This strap closes a harness belt at the front of the waist. One per garment, ten a year.

Take the buckle's bar as zero, with plus toward the free tail. The centre-bar buckle is for a 25 mm strap, and its 2.2 mm prong comes through at −7 mm. A keeper loop 28 mm wide inside and 10 mm long is centred at +44 mm. The tail must stay in it at every setting.

The other end is fixed to the waist band by two 2.9 mm posts with 8 mm heads, at −92 mm (3.6 mm above the strap line) and −162 mm (7.3 mm above). The band's face curves away there, turning 38° on a 74 mm radius between −88 and −137 mm. From −160 mm it turns again, on a 68 mm radius, to beyond the strap's end. The buckle faces 15° further round than the band's front end, so the strap bends by that much just before the bar. The wearer pulls up to 50 N, and needs 30 mm of adjustment each way from the middle setting.

Leather 2 mm thick threads a buckle, bends round the waist and needs no hem. It is laser-cut flat and curved over a form.

The width is 25 mm, to suit the buckle. Three 3.5 mm holes, 35 mm apart with the middle one at the prong, give the adjustment. The tail is pointed for threading and ends about 92 mm past the bar. Let out by one hole it still reaches 57 mm, beyond the keeper's far edge at 49 mm.

Toward the fixed end the strap rises by 3°, so that both posts lie on its centre line. That end is pointed too, with about 15 mm of leather beyond the last post.

At 50 N the section across a hole sees 50 / (21.5 × 2) = 1.2 MPa. The prong bears at 50 / (2.2 × 2) = 11 MPa, so the holes will stretch first, and a pull test should look there.

CAD program (build123d, mm):

```python
"""Belt strap."""

from collections import namedtuple
from math import atan2, ceil, copysign, cos, degrees, hypot, radians, sin, tan, tau
from build123d import *

HIDE = 2
PUNCH = 3
BELT_HOLE = 3.5
WAIST = Location((0, 0, 284), (5, 1, 0))
BAND_LANDS = [(55, -92, 8), (108, -67, 46), (135, -8, 90), (105, 51, 138), (0, 80, 180), (-105, 51, -138), (-139, -8, -90), (-106, -71, -45), (-45, -96, -7)]
BAND_RADII = [38, 55, 68, 80, 80, 66, 66, 72]  # one piece round the back
STRAP_WIDE, STRAP_POINT, STRAP_LINE = 25, 14, 13.5  # STRAP_LINE: above the band's middle
BELT_RIVETS, BELT_END, BELT_TAIL, BELT_RISE = (-162, -92), -178, 92, 3  # from the buckle's bar; the riveted end rises by BELT_RISE degrees
BELT_HOLES, BELT_PITCH = 3, 35
BUCKLE_AT = -31
BUCKLE_LONG = 47
PRONG_AT = -7
UP = Vector(0, 0, 1)
Roll = namedtuple("Roll", "start way angle radius inner k length")


class Form:
    """How a flat piece of leather lies when it is worn: flat lands (planes of the flesh side, z toward the grain, x along the piece) joined by rolls.
    A radius is to the flesh side, and negative where the grain side is hollow. The base land is the XY plane of the pattern."""

    def __init__(self, lands, radii, thick, base=0):
        self.lands, self.radii, self.thick, self.base = lands, radii, thick, base
        self.place = Location(lands[base])
        frames, rolls = [lands[0]], []
        for here, there, radius in zip(lands, lands[1:], radii):
            side = 1 if radius > 0 else -1
            axis = here.z_dir.cross(there.z_dir)
            folded_back = axis.length < 1e-6  # such a fold starts at the land's origin
            axis = here.y_dir if folded_back else axis.normalized()
            axis *= side if axis.cross(here.z_dir).dot(here.x_dir) > 0 else -side
            way = axis.cross(here.z_dir) * side
            angle = atan2(here.z_dir.cross(there.z_dir).dot(axis), here.z_dir.dot(there.z_dir)) % tau
            centre = here.origin - here.z_dir * radius
            if not folded_back:
                centre += way * (((there.origin - centre).dot(there.z_dir) - radius) / way.dot(there.z_dir))
            inner = radius if radius > 0 else -radius - thick
            k = 0.38 if inner <= thick else 0.43 if inner <= 3 * thick else 0.5
            length = angle * (inner + k * thick)
            rolls.append((centre + here.z_dir * radius, way, angle, radius, inner, k, length))
            hinge, last = Axis((0, 0, 0), axis), frames[-1]
            origin = centre + (last.origin - way * length - centre).rotate(hinge, degrees(angle))
            frames.append(Plane(origin, last.x_dir.rotate(hinge, degrees(angle)), there.z_dir))
        shift = Location(frames[base]).inverse() * self.place
        self.frames = [Plane(Location(frame) * shift) for frame in frames]
        self.rolls = [Roll(f.to_local_coords(start), f.to_local_coords(f.origin + way), *rest) for f, (start, way, *rest) in zip(self.frames, rolls)]

    def layer(self, first, last, lift):
        """Lands and radii of a layer that lies this far above the flesh side, from one land to another."""
        return [land.offset(lift) for land in self.lands[first:last + 1]], [radius + lift for radius in self.radii[first:last]]

    def at(self, x, y, lift=0):
        """The place of the pattern's point x, y, this far above the flesh side."""
        point = Vector(x, y)
        for frame, roll in zip(self.frames, self.rolls):
            run = (point - roll.start).dot(roll.way)
            if run < roll.length:
                run = max(run, 0)
                turn = copysign(degrees(roll.angle) * run / roll.length, roll.radius)
                hub = Location(point - roll.way * run - UP * roll.radius, UP.cross(roll.way), turn)
                return Location(frame) * hub * Pos(0, 0, roll.radius + lift)
        return Location(self.frames[-1]) * Pos(x, y, lift)

    def under(self, place):
        """The pattern's x, y that lies under or over a place."""
        found = []
        for frame, roll in zip(self.frames, [*self.rolls, None]):
            p = frame.to_local_coords(place.position)
            found.append((p.X, p.Y))
            if roll:
                run = (p - roll.start).dot(roll.way)
                turned = atan2(run, (p.Z + roll.radius) * copysign(1, roll.radius)) % tau
                p += roll.way * (turned / roll.angle * roll.length - run)
                found.append((p.X, p.Y))
        miss = lambda seen: 100 * hypot(seen.origin.X, seen.origin.Y) + abs(seen.origin.Z) + 20 * (1 - abs(seen.z_dir.Z))
        return min(found, key=lambda xy: miss(Plane(self.at(*xy).inverse() * place)))

    def curled(self, face, roll):
        """The solid of a part of the pattern that lies in one roll, in the frame of the land before it."""
        runs = [(Vector(v) - roll.start).dot(roll.way) for v in face.vertices()]
        middle, rate = (min(runs) + max(runs)) / 2, roll.angle / roll.length
        along, normal = UP.cross(roll.way), UP * copysign(1, roll.radius)
        out = roll.way * sin(rate * middle) + normal * cos(rate * middle)
        onward = roll.way * cos(rate * middle) - normal * sin(rate * middle)
        centre = roll.start - UP * roll.radius

        def cast(reach):
            def seen(p):
                p -= roll.start
                return centre + along * p.dot(along) + (out + onward * tan(rate * (p.dot(roll.way) - middle))) * reach

            steps, edges = [k / 10 for k in range(11)], []
            for e in face.outer_wire().order_edges():
                square = e.geom_type == GeomType.LINE and min(abs((e % 0).dot(along)), abs((e % 0).dot(roll.way))) < 1e-7
                edges.append(Edge.make_line(seen(e @ 0), seen(e @ 1)) if square else Edge.make_spline([seen(e @ s) for s in steps], parameters=steps))
            return Wire(edges)

        hub = Plane(centre + along * ((face.center() - roll.start).dot(along) - 300), -out, along)
        tube = Solid.make_cylinder(roll.inner + self.thick, 600, hub) - Solid.make_cylinder(roll.inner, 600, hub)
        return tube & Solid.make_loft([cast(0.6 * roll.inner), cast(roll.inner + self.thick + 1)], ruled=True)

    def rolled(self, pattern):
        """The pattern as a solid on this form, about the base land. Round holes are punched square to the leather."""
        face = pattern.faces()[0]
        holes = [w.edge() for w in face.inner_wires() if len(w.edges()) == 1]
        rest, parts = [Face(face.outer_wire(), [w for w in face.inner_wires() if len(w.edges()) > 1])], []

        def cut_off(roll, run):
            plane = Plane(roll.start + roll.way * run, z_dir=roll.way)
            faces = [f for whole in rest for f in Compound(whole.split(plane, Keep.ALL)).faces()]
            rest[:] = [f for f in faces if plane.to_local_coords(f.center()).Z > 0]
            return [f for f in faces if plane.to_local_coords(f.center()).Z <= 0]

        for frame, roll in zip(self.frames, self.rolls):
            parts += [Location(frame) * Solid.extrude(f, UP * self.thick) for f in cut_off(roll, 0)]
            steps = ceil(degrees(roll.angle) / 100)
            for k in range(steps):
                parts += [Location(frame) * self.curled(f, roll) for f in cut_off(roll, roll.length * (k + 1) / steps)]
        parts += [Location(self.frames[-1]) * Solid.extrude(f, UP * self.thick) for f in rest]
        whole = parts[0].fuse(*parts[1:], glue=True, tol=1e-4) if parts[1:] else parts[0]
        punches = [Solid.make_cylinder(e.radius, self.thick + 2, Plane(self.at(e.arc_center.X, e.arc_center.Y, -1))) for e in holes]
        return (whole.cut(*punches) if punches else whole).transform_shape(Plane(self.place).forward_transform)


def facing(bearing, rise=0):
    """A direction: bearing from the wearer's front toward her left, rise above the horizontal."""
    b, r = radians(bearing), radians(rise)
    return Vector(sin(b) * cos(r), -cos(b) * cos(r), sin(r))


BAND = Form([Plane(WAIST * Location(Plane((x, y, 0), UP.cross(facing(b)), facing(b)))) for x, y, b in BAND_LANDS], BAND_RADII, HIDE, base=4)
BUCKLE_PLACE = Location(BAND.lands[0]) * Pos(BUCKLE_AT, STRAP_LINE)
BUCKLE_LAND = Plane(BUCKLE_PLACE)
BELT = Form([*BAND.layer(6, 8, HIDE)[0], BUCKLE_LAND.offset(3 * HIDE)], [*BAND.layer(6, 8, HIDE)[1], 40], HIDE, base=3)


def spread(count, pitch):
    return [(k - (count - 1) / 2) * pitch for k in range(count)]


belt_line = lambda x: max(-x - BUCKLE_LONG / 2, 0) * tan(radians(BELT_RISE))
BELT_SET = [BELT.at(x, belt_line(x), HIDE) for x in BELT_RIVETS]


def outline(corners):
    """A face from corners x, y and radius."""
    with BuildSketch() as shape:
        with BuildLine():
            FilletPolyline(*[corner[:2] for corner in corners], radius=[corner[2] for corner in corners], close=True)
        make_face()
    return shape.sketch


def pattern(form, corners, holes=(), windows=()):
    """A flat pattern: its outline, less windows and holes. holes: pairs of a diameter and places on the form."""
    with BuildSketch() as flat:
        add(outline(corners))
        for window in windows:
            add(outline(window), mode=Mode.SUBTRACT)
        for diameter, places in holes:
            with Locations(*[form.under(place) for place in places]):
                Circle(diameter / 2, mode=Mode.SUBTRACT)
    return flat.sketch


def belt_strap_pattern():
    half, knee, shoulder = STRAP_WIDE / 2, -BUCKLE_LONG / 2, BELT_END + STRAP_POINT
    edge = lambda y: [(shoulder, belt_line(shoulder) + y, 8), (knee, y, 600), (BELT_TAIL - STRAP_POINT + 4, y, 8)]
    corners = [(BELT_END - 2, belt_line(BELT_END), 4), *edge(-half), (BELT_TAIL + 2, 0, 6), *edge(half)[::-1]]
    row = [PRONG_AT + x for x in spread(BELT_HOLES, BELT_PITCH)]
    return pattern(BELT, corners, [(PUNCH, BELT_SET), (BELT_HOLE, [BELT.at(x, belt_line(x)) for x in row])])


form = BELT
flat = belt_strap_pattern()

with BuildPart() as piece:
    add(form.rolled(flat))

result = piece.part
```
